A cable drum with a spiral spring inside turns on this fixed part of a prosthetic hand. The part also holds the spring's inner end, and a fitter turns it to set the grip.

Along the axis, from the far plate's inner face toward the near plate:

- Far plate: 0 to −3.42 mm, 6 mm hole. Near plate: 24 to 27.04 mm, 4 mm hole.
- Drum bushes, 6 mm bore, at 0.3–2.5 and 12.3–14.5 mm. The drum needs locating both ways between them.
- Spring: strip 0.9 × 9.525 mm, inner coil 12.6 mm inside. Its end turns square inward round a 1.5 mm mean radius, then runs 2.3 mm straight. Torque is up to 1.1 N m.
- A locking plate, 2.66 mm thick with a 4.2 × 6.3 mm slot, lies on the far plate's outside. A spanner must grip beyond it, within 5.5 mm of the far plate.
- The drum loads it with 440 N at 2.7 mm.
- 600 a year.

One stepped piece in 42CrMo4 does all three jobs. It is turned, then milled for slot and flats, and blackened.

The journals are 5.94 mm. Between the bushes stands an arbor, 12.5 mm across to fill the spring's inner coil. It is 9.6 mm long in a 9.8 mm space, so the drum has 0.1 mm of play to each side and needs no other retainer.

The spring's tab drops into a slot 1 mm wide, which leaves 0.05 mm on each flank. A vee milled over the slot clears the bend, so the first coil lies on the arbor.

At the far end, two flats 4 mm apart run for 5 mm from the far plate's outer face. The locking plate uses the first 2.7 mm and the spanner the rest. The near end steps down to 3.94 mm, with its shoulder 0.15 mm from the plate.

About 370 N at the far plate, 3.1 mm off the bush, bends the journal to 56 MPa.

The model, in build123d:

```python
"""Axle. Stands still. Its arbor holds the spring's inner end and keeps the drum in place.
z = 0 is the arbor's far shoulder, 2.6 mm from the far plate's inner face, and z runs toward the near plate."""

import math
from build123d import *

PLATE = 3.04  # aluminium sheet: near plate and digits
FAR_PLATE = 3.42
EDGE = 0.3  # edge break and lead-in
RUN = 0.06  # a running fit's clearance, off the shaft
SIDE_PLAY, END_PLAY = 0.1, 0.15  # to each side of a link or the drum, and of a digit
NEAR_Y, FAR_Y = -17.5, 6.5
FAR_FACE = FAR_Y + FAR_PLATE
DRUM_GAP = 0.3
COVER_T = 2.2
POCKET_D, POCKET_DEPTH = 31, 12
DRUM_Y = FAR_Y - DRUM_GAP  # the drum's open end
AXLE_D, AXLE_END_D, ARBOR_D = 6, 4, 12.5
AXLE_FLATS, AXLE_FLATS_L, AXLE_NOSE = 4, 5, 0.8  # the flats stand 2.3 mm out of the locking plate, for a 4 mm spanner
ARBOR_L = POCKET_DEPTH - COVER_T - 2 * SIDE_PLAY
ARBOR_Y = DRUM_Y - COVER_T - SIDE_PLAY
SPRING_T = 0.9
SPRING_PLAY = 0.05  # to arbor and barrel, and to each flank of a slot
SPRING_HOOK_R = 1.5
SPRING_HOOK, SPRING_TAB = (90, 100), (2.3, 0.3)  # inner and outer end: the bend's angle, and the straight tab after it
RECESS_R = 1.25  # in the barrel's wall, for the outer hook


def polar(radius, angle):
    return radius * math.cos(math.radians(angle)), radius * math.sin(math.radians(angle))


def plus(*points):
    return tuple(map(sum, zip(*points)))


def turned(*corners):
    """A piece revolved about z from its half section: (radius, z), or (radius, z, chamfer)."""
    with BuildPart() as piece:
        with BuildSketch(Plane.XZ) as section:
            with BuildLine():
                Polyline([c[:2] for c in corners], close=True)
            make_face()
            for r, z, size in (c for c in corners if len(c) == 3):
                chamfer(section.vertices().sort_by_distance((r, z, 0))[0], size)
        revolve(axis=Axis.Z)
    return piece.part


SPRING_START, SPRING_END = (ARBOR_D + SPRING_T) / 2 + SPRING_PLAY, (POCKET_D - SPRING_T) / 2 - SPRING_PLAY
TAB_SLOT_W = SPRING_T + 2 * SPRING_PLAY
NOSE_AT, NOSE_R = (0, -SPRING_END - SPRING_HOOK_R), SPRING_HOOK_R - TAB_SLOT_W / 2
HOOK_TIP, RECESS_AT = (plus(NOSE_AT, polar(r, 90 + SPRING_HOOK[1]), polar(SPRING_TAB[1], 180 + SPRING_HOOK[1])) for r in (SPRING_HOOK_R, NOSE_R + RECESS_R))
SPRING_TIPS = [(-SPRING_HOOK_R, SPRING_START - SPRING_HOOK_R - SPRING_TAB[0]), HOOK_TIP]
AXLE_SHOULDER = ARBOR_Y - NEAR_Y - END_PLAY
AXLE_FLATS_FROM = ARBOR_Y - FAR_FACE
AXLE_TAIL, AXLE_TIP = AXLE_FLATS_FROM - AXLE_FLATS_L, AXLE_SHOULDER + PLATE
AXLE_R, AXLE_END_R = (AXLE_D - RUN) / 2, (AXLE_END_D - RUN) / 2
AXLE_SECTION = [(0, AXLE_TAIL), (AXLE_R, AXLE_TAIL, AXLE_NOSE), (AXLE_R, 0), (ARBOR_D / 2, 0, EDGE),
                (ARBOR_D / 2, ARBOR_L, EDGE), (AXLE_R, ARBOR_L), (AXLE_R, AXLE_SHOULDER),
                (AXLE_END_R, AXLE_SHOULDER), (AXLE_END_R, AXLE_TIP, EDGE), (0, AXLE_TIP)]
ARBOR_SLOT_X, ARBOR_SLOT_FLOOR = plus(SPRING_TIPS[0], (0, -SPRING_PLAY))
ARBOR_VEE = 5  # height of the point of a vee over the slot, which clears the inner hook's bend

with BuildPart() as axle:
    add(turned(*AXLE_SECTION))
    with Locations((ARBOR_SLOT_X, ARBOR_SLOT_FLOOR, 0)):
        Box(TAB_SLOT_W, ARBOR_D, ARBOR_L, align=(Align.CENTER, Align.MIN, Align.MIN), mode=Mode.SUBTRACT)
    with Locations(Pos(ARBOR_SLOT_X, ARBOR_VEE) * Rot(0, 0, 45)):
        Box(ARBOR_D, ARBOR_D, ARBOR_L, align=Align.MIN, mode=Mode.SUBTRACT)
    with Locations(*((side * (AXLE_FLATS + AXLE_D) / 2, 0, AXLE_TAIL) for side in (1, -1))):
        Box(AXLE_D, 2 * AXLE_D, AXLE_FLATS_L, align=(Align.CENTER, Align.CENTER, Align.MIN), mode=Mode.SUBTRACT)

result = axle.part
```
